We need 1,000 frames a year for a flying game ball. The frame carries everything inside the cage. Positions are from the ball's upright axis (x right, y rear), heights from the floor.

- Four motors at x, y = ±60, seats at 129.5 mm: 26 mm bases, four M2 threads on a 16 mm circle. The shaft, with a 6 mm clip, projects 1.8 mm below each seat.
- Board stack, centred, at 125 mm: M3 on a 30.5 mm square.
- Battery, 72 × 35 × 28 mm, centred below the stack, on two 16 mm straps.
- Cage: five level bars, 6.4 × 5.8 mm, middles at radius 144.8 mm and height 118.3 mm, every 72° from the left.
- Satellite board, underside at 126 mm: 2.25 mm holes at (-126, -4) and (-108, -4).
- Radio, 28 × 14 mm, at (-86, 30).
- Game computer, 50.8 × 22.9 mm, at (-6, -83), on a foam pad on the inner ring.
- Four motor drivers, 12 mm wide, along the tops of the inner arms from radius 27 to 55 mm.

Each rotor lifts 4.2 N. A 1.5 m side fall may bring 1,200 N; bending is acceptable, breaking is not. The cage must come off for repair.

The fall decides the material: unfilled, impact-modified PA6 bends where a glass-filled grade may crack. At this volume one injection moulding saves joining rim, arms and seats.

A rim 3.2 mm thick and 11 mm high carries five forks. In each, a cradle lies under the cage bar and two saddles reach over it, so upright landings bear on plastic. Slots take cable ties that only keep the bar in. The cradle stops short of the saddles, so neither is an undercut.

Inner arms are 16 mm wide and 7.5 mm deep at the root, cored from below under a 2.2 mm roof. Full thrust stresses their roots to only about 2 MPa. Each pod has a 2.5 mm floor for the motor screws and an 8 mm hole that clears the shaft clip.

Walls at both ends of the plate reach 11.5 mm down against the battery sliding endways, to be proved in side falls. Two pegs locate the satellite board. The sprue enters mid-plate and is drilled out at 6 mm.

CAD program (build123d, mm):

```python
"""Frame. One moulding: rim with five seats, inner ring, four arms with their pods, three spokes, three shelves and the centre plate with its battery stops."""

import math
from build123d import *

sin, cos, tan = (lambda angle, f=f: f(math.radians(angle)) for f in (math.sin, math.cos, math.tan))
ON = (Align.CENTER, Align.CENTER, Align.MIN)
CAGE_D, CENTRE = 300, 144.1
BAR_DEEP = 5.8
CAGE_R = (CAGE_D - BAR_DEEP) / 2
PANEL_STEP = math.degrees(math.atan(2))
NODE = math.degrees(math.atan2(sin(PANEL_STEP), 2 + cos(PANEL_STEP)))
SIDE = math.degrees(math.atan(tan(NODE) * cos(36)))
SEAT_DIP = 90 - PANEL_STEP - SIDE
DRAFT, WALL = 1, 2.2
RIM_IN, RIM_OUT, RIM_LOW, RIM_TOP = 133, 136.2, 115, 126
LIP_OUT, LIP_HIGH = 137.2, 1.4  # inside the plane on which a hexagon of the cage rests
SEAT_OUT, SEAT_LOW, SEAT_TOP, SEAT_R = 143.6, 113.6, 118.2, 3.3
SEAT_ARC = 16  # the cradle ends short of the saddles, which would be undercuts over it
SADDLE_ANGLE, SADDLE_T, SADDLE_OUT, SADDLE_TIP, SHUT_OFF = 9, 4, 144, 1.8, 3.5  # two cheeks of each seat reach over the bar
SEAT_TIE_ANGLE, SEAT_SLOT_R, SEAT_SLOT, CHEEK_T, PAD_OUT, PAD_ARC = 5, 137.8, (1.6, 3.2), 1.6, 140.5, 28
DECK_LOW, DECK_TOP, BLEND_R = 119, 125, 3
KEEL_LOW, KEEL_R = 117.5, (52, 68)  # plate and inner arms are deeper than the deck, and run out to it between these radii
RING_IN, RING_OUT = 79, 85
ARM_W, INNER_ARM_W, SPOKE_W = 11, 16, 7
PLATE, PLATE_R, SPRUE_HOLE = (79, 54), 16, 6
LEG_T, THIN_LEG_T, RIB_T, RIB_X, RIB_Y, RIB_DRAFT, POCKET_R = 3, 2, 1.8, (9.5, 31), 4.6, 0.5, 0.8  # cored and ribbed underside
STOP_W, STOP_LOW = (20, 16), 106  # an end stop for the battery at each end of the plate
SHELF_T, SHELF_HOLE, SHELF_HOLES = 3, 2.5, (8, 18)
SHELVES = {"spare": (116, 150, -14, 14, RIM_TOP), "satellite": (-150, -104, -30.5, 4, RIM_TOP), "radio": (-98, -74, 24, 36, DECK_TOP)}
MOTOR_PITCH, POD_D, POD_TOP, POD_FLOOR, POD_HOLE = 120, 27.4, 129.5, 2.5, 8
GUSSET_W, GUSSET_LONG = 8, 5
MOTOR_R = MOTOR_PITCH / math.sqrt(2)
BOLT_CIRCLE = 16
BOLT_HOLE = 2.4
EDGE = 0.3
STACK_PITCH = 30.5
M3_HOLE = 3.2
PEG_D = 2
PEG_HIGH = 2.2
PEGS = [(-126, -4), (-108, -4)]
STRAP_X = 20
STRAP_SLOT_Y = 8.4
STRAP_SLOT = (17, 2.4)


def turned(*profile):
    """A round body from its half section, as radius and height."""
    with BuildPart() as body:
        with BuildSketch(Plane.XZ):
            Polygon(*profile, align=None)
        revolve(axis=Axis.Z)
    return body.part


def seat_bar(angle):
    """Radius and height of the middle of a level bar of the cage, at an angle from the middle of its seat."""
    dip = math.degrees(math.atan(tan(SEAT_DIP) * cos(angle)))
    return CAGE_R * cos(dip), CENTRE - CAGE_R * sin(dip)


SPOKES = (90, 180, 270)
SEATS = [180 + 72 * k for k in range(5)]
STRAP_SLOTS = GridLocations(2 * STRAP_X, 2 * STRAP_SLOT_Y, 2, 2).locations
SADDLES = [Rot(0, 0, a + s * SADDLE_ANGLE) for a in SEATS for s in (-1, 1)]


def frame_hollows():
    """What the core leaves free under the deck and in the pods."""
    pod_room, ceiling, low = POD_D / 2 - WALL, DECK_TOP - WALL, KEEL_LOW - 1
    with BuildSketch() as plate:
        RectangleRounded(PLATE[0] - 2 * LEG_T, PLATE[1] - 2 * LEG_T, PLATE_R - LEG_T)
        for x in RIB_X:
            with GridLocations(2 * x, 1, 2, 1):
                Rectangle(RIB_T, PLATE[1], mode=Mode.SUBTRACT)
        with GridLocations(1, 2 * RIB_Y, 1, 2):
            Rectangle(PLATE[0], RIB_T, mode=Mode.SUBTRACT)
    with BuildSketch(Plane.XY.offset(low)) as plan:
        Circle(RING_OUT - THIN_LEG_T)
        Circle(RING_IN + THIN_LEG_T, mode=Mode.SUBTRACT)
        with Locations(*(Rot(0, 0, a) for a in SPOKES)), Locations(((RING_OUT + RIM_IN) / 2, 0)):
            SlotOverall(RIM_IN - RING_OUT - 2, SPOKE_W - 2 * THIN_LEG_T)
        with PolarLocations((MOTOR_R + RIM_IN) / 2, 4, 45):
            SlotOverall(RIM_IN - MOTOR_R - 2, ARM_W - 2 * LEG_T)
        with PolarLocations(MOTOR_R / 2, 4, 45), GridLocations(1, (INNER_ARM_W - LEG_T) / 2, 1, 2):
            Rectangle(MOTOR_R, (INNER_ARM_W - 3 * LEG_T) / 2)
        with GridLocations(MOTOR_PITCH, MOTOR_PITCH, 2, 2):
            Circle(POD_D / 2 + 0.5, mode=Mode.SUBTRACT)
        RectangleRounded(*PLATE, PLATE_R, mode=Mode.SUBTRACT)
        add(plate.sketch)
        fillet(plan.vertices(), POCKET_R)
    with BuildPart() as hollows:
        for pocket in plan.sketch.faces():
            with BuildPart() as hollow:
                extrude(pocket, ceiling - low, dir=(0, 0, 1))
                draft([f for f in hollow.faces() if abs(f.normal_at().Z) < 0.5], Plane.XY.offset(DECK_LOW), RIB_DRAFT)
        with Locations((0, 0, DECK_LOW - 1)), GridLocations(MOTOR_PITCH, MOTOR_PITCH, 2, 2):
            high = POD_TOP - POD_FLOOR - DECK_LOW + 1
            Cone(pod_room, pod_room - high * tan(DRAFT), high, align=ON)
    return hollows.part


def saddle(under=False):
    """A cheek of the rim that reaches over the cage's bar, and bears on it in a landing; or the room under it."""
    r, z = seat_bar(SADDLE_ANGLE)
    tip, low = z + math.sqrt(SEAT_R ** 2 - (r - SADDLE_OUT) ** 2), RIM_LOW - 0.5
    with BuildSketch() as room:
        with BuildLine():
            seat = RadiusArc((r - SEAT_R * cos(10), z + SEAT_R * sin(10)), (SADDLE_OUT, tip), SEAT_R)
            Polyline(seat @ 1, (SADDLE_OUT + 1, tip), (SADDLE_OUT + 1.5, low), (PAD_OUT + 0.1, low), seat @ 0)
        make_face()
    with BuildPart() as cheek:
        with BuildSketch(Plane.XZ):
            if under:
                add(room.sketch)
            else:
                Polygon((RIM_OUT - 1, RIM_LOW), (PAD_OUT + 1, RIM_LOW), (SADDLE_OUT, tip - 1), (SADDLE_OUT, tip + SADDLE_TIP), (RIM_OUT - 1, RIM_TOP - 0.3), align=None)
                add(room.sketch, mode=Mode.SUBTRACT)
        extrude(amount=SADDLE_T, both=True)
        with BuildSketch(Plane.YZ), Locations((0, low)):
            Trapezoid(SADDLE_T + 2 * (z - low) * tan(SHUT_OFF), RIM_TOP - low, 90 - SHUT_OFF, align=(Align.CENTER, Align.MIN))
        extrude(amount=CAGE_D / 2, mode=Mode.INTERSECT)
    return cheek.part


def frame_seat():
    """A pad on the rim with a cheek in its middle, and on it a cradle that lies under a level bar of the cage."""
    with BuildPart() as seat:
        for out, arc in ((PAD_OUT, PAD_ARC), (SEAT_OUT, SEAT_ARC)):
            with BuildSketch(Plane.XZ.rotated((0, 0, -arc / 2))):
                Polygon((RIM_IN + 2, SEAT_LOW), (out, SEAT_LOW), (out, RIM_LOW), (out - 0.06, SEAT_TOP), (RIM_IN + 2, SEAT_TOP), align=None)
                with Locations(seat_bar(0)):
                    Circle(SEAT_R, mode=Mode.SUBTRACT)
            revolve(axis=Axis.Z, revolution_arc=arc)
        with BuildSketch(Plane.XZ):
            Polygon((RIM_OUT - 1, SEAT_TOP - 1), (PAD_OUT - 0.3, SEAT_TOP - 1), (PAD_OUT - 0.3, SEAT_TOP + 1), (RIM_OUT - 1, SEAT_TOP + 3), align=None)
        extrude(amount=CHEEK_T / 2, both=True)
    return seat.part


def shelf_outline(x0, x1, y0, y1, grow=0):
    with BuildSketch() as outline:
        with Locations(((x0 + x1) / 2, (y0 + y1) / 2)):
            RectangleRounded(x1 - x0 + 2 * grow, y1 - y0 + 2 * grow, BLEND_R + grow)
        Circle(RIM_IN + 1, mode=Mode.INTERSECT)
    return outline.sketch


def battery_stop():
    """The end wall of the plate, carried down past the battery's end."""
    with BuildPart() as stop:
        for z, wide, thin in ((KEEL_LOW, STOP_W[0], 0.1), (STOP_LOW, STOP_W[1], 0.1 + 2 * (KEEL_LOW - STOP_LOW) * tan(DRAFT))):
            with BuildSketch(Plane.XY.offset(z)), Locations(((PLATE[0] - LEG_T) / 2, 0)):
                RectangleRounded(LEG_T - thin, wide, 1)
        loft()
    return stop.part


sprue_hole = True

lean = tan(DRAFT)
with BuildPart() as deck:
    with BuildSketch(Plane.XY.offset(DECK_LOW)) as plan:
        Circle(RIM_OUT - 1)
        Circle(RIM_IN + 0.4, mode=Mode.SUBTRACT)
        Circle(RING_OUT)
        Circle(RING_IN, mode=Mode.SUBTRACT)
        RectangleRounded(*PLATE, PLATE_R)
        with PolarLocations(MOTOR_R, 4, 45):
            Rectangle(MOTOR_R, INNER_ARM_W, align=(Align.MAX, Align.CENTER))
            Rectangle(RIM_IN + 1 - MOTOR_R, ARM_W, align=(Align.MIN, Align.CENTER))
            Circle(POD_D / 2 - 0.6)
        with Locations(*(Rot(0, 0, a) for a in SPOKES)), Locations((RING_IN + 2, 0)):
            Rectangle(RIM_IN - RING_IN - 1, SPOKE_W, align=(Align.MIN, Align.CENTER))
        windows = [Face(w.offset_2d(-BLEND_R).offset_2d(BLEND_R)) for w in plan.sketch_local.face().inner_wires()]
        Circle(RIM_OUT - 1)
        add(windows, mode=Mode.SUBTRACT)
    extrude(amount=DECK_TOP - DECK_LOW)
    draft([f for f in deck.faces() if abs(f.normal_at().Z) < 0.5], Plane.XY.offset(DECK_LOW), DRAFT)
with BuildPart() as keel:
    with Locations((0, 0, KEEL_LOW)):
        Cone(*KEEL_R, DECK_LOW - KEEL_LOW, align=ON)
    extrude(plan.sketch, KEEL_LOW - DECK_LOW - 1, mode=Mode.INTERSECT)
    with PolarLocations(0, 2):
        add(battery_stop())
rim = turned((RIM_IN + (DECK_LOW - RIM_LOW) * lean, RIM_LOW), (LIP_OUT, RIM_LOW), (LIP_OUT, RIM_LOW + LIP_HIGH), (RIM_OUT + 0.1, RIM_LOW + LIP_HIGH),
             (RIM_OUT + 0.1 - (RIM_TOP - RIM_LOW - LIP_HIGH) * lean, RIM_TOP), (RIM_IN + (RIM_TOP - DECK_LOW) * lean, RIM_TOP), (RIM_IN, DECK_LOW))
with BuildPart() as pod:
    with Locations((0, 0, DECK_LOW)):
        Cone(POD_D / 2, POD_D / 2 - (POD_TOP - DECK_LOW) * lean, POD_TOP - DECK_LOW, align=ON)
    with BuildSketch(Plane.XZ):
        Polygon((POD_D / 2 - 2, DECK_TOP - 1), (POD_D / 2 + GUSSET_LONG, DECK_TOP - 1), (POD_D / 2 - 2, POD_TOP - 0.2), align=None)
    extrude(amount=GUSSET_W / 2, both=True)
with BuildPart() as shelves:
    for *sides, top in SHELVES.values():
        with BuildSketch(Plane.XY.offset(top - SHELF_T)):
            add(shelf_outline(*sides))
        extrude(amount=SHELF_T)
    # Under its shelf the left spoke lies in the core, and widens upward
    with BuildSketch(Plane.YZ.offset(SHELVES["satellite"][1])), Locations((0, DECK_LOW)):
        Trapezoid(SPOKE_W + 2 * (DECK_TOP - DECK_LOW) * lean, DECK_TOP - DECK_LOW, 90 - DRAFT, rotation=180, align=(Align.CENTER, Align.MAX))
    extrude(amount=-RIM_IN - 1 - SHELVES["satellite"][1])
    with Locations(((SHELVES["spare"][0] + RIM_IN) / 2 - 0.5, 0, RIM_TOP)), GridLocations(*SHELF_HOLES, 2, 2):
        Hole(SHELF_HOLE / 2)
    with Locations(*((*at, RIM_TOP) for at in PEGS)):
        Cylinder(PEG_D / 2, PEG_HIGH, align=ON)
    chamfer(shelves.edges().group_by(Axis.Z)[-1], EDGE)
seat, cheek, hollows = frame_seat(), saddle(), frame_hollows()
with BuildPart() as frame:
    add(deck.part)
    add(keel.part)
    add(rim)
    with PolarLocations(MOTOR_R, 4, 45):
        add(pod.part)
    add(shelves.part)
    with PolarLocations(0, 5, SEATS[0]):
        add(seat)
    with Locations(*SADDLES):
        add(cheek)
    add(hollows, mode=Mode.SUBTRACT)
    with BuildSketch(Plane.XY.offset(DECK_TOP - WALL)):
        with GridLocations(MOTOR_PITCH, MOTOR_PITCH, 2, 2):
            Circle(POD_HOLE / 2)
            with PolarLocations(BOLT_CIRCLE / 2, 4):
                Circle(BOLT_HOLE / 2)
        with GridLocations(STACK_PITCH, STACK_PITCH, 2, 2):
            Circle(M3_HOLE / 2 + 0.1)
        with Locations(*STRAP_SLOTS):
            RectangleRounded(*STRAP_SLOT, 0.5)
    extrude(amount=POD_TOP - DECK_LOW, mode=Mode.SUBTRACT)
    with BuildSketch(Plane.XY.offset(SEAT_LOW)):
        with Locations(*(Rot(0, 0, a + s * SEAT_TIE_ANGLE) for a in SEATS for s in (-1, 1))), Locations((SEAT_SLOT_R, 0)):
            Rectangle(*SEAT_SLOT)
    extrude(amount=SEAT_TOP - SEAT_LOW, taper=-DRAFT, mode=Mode.SUBTRACT)
    if sprue_hole:
        with Locations((0, 0, DECK_TOP)):
            Hole(SPRUE_HOLE / 2)

result = frame.part
```
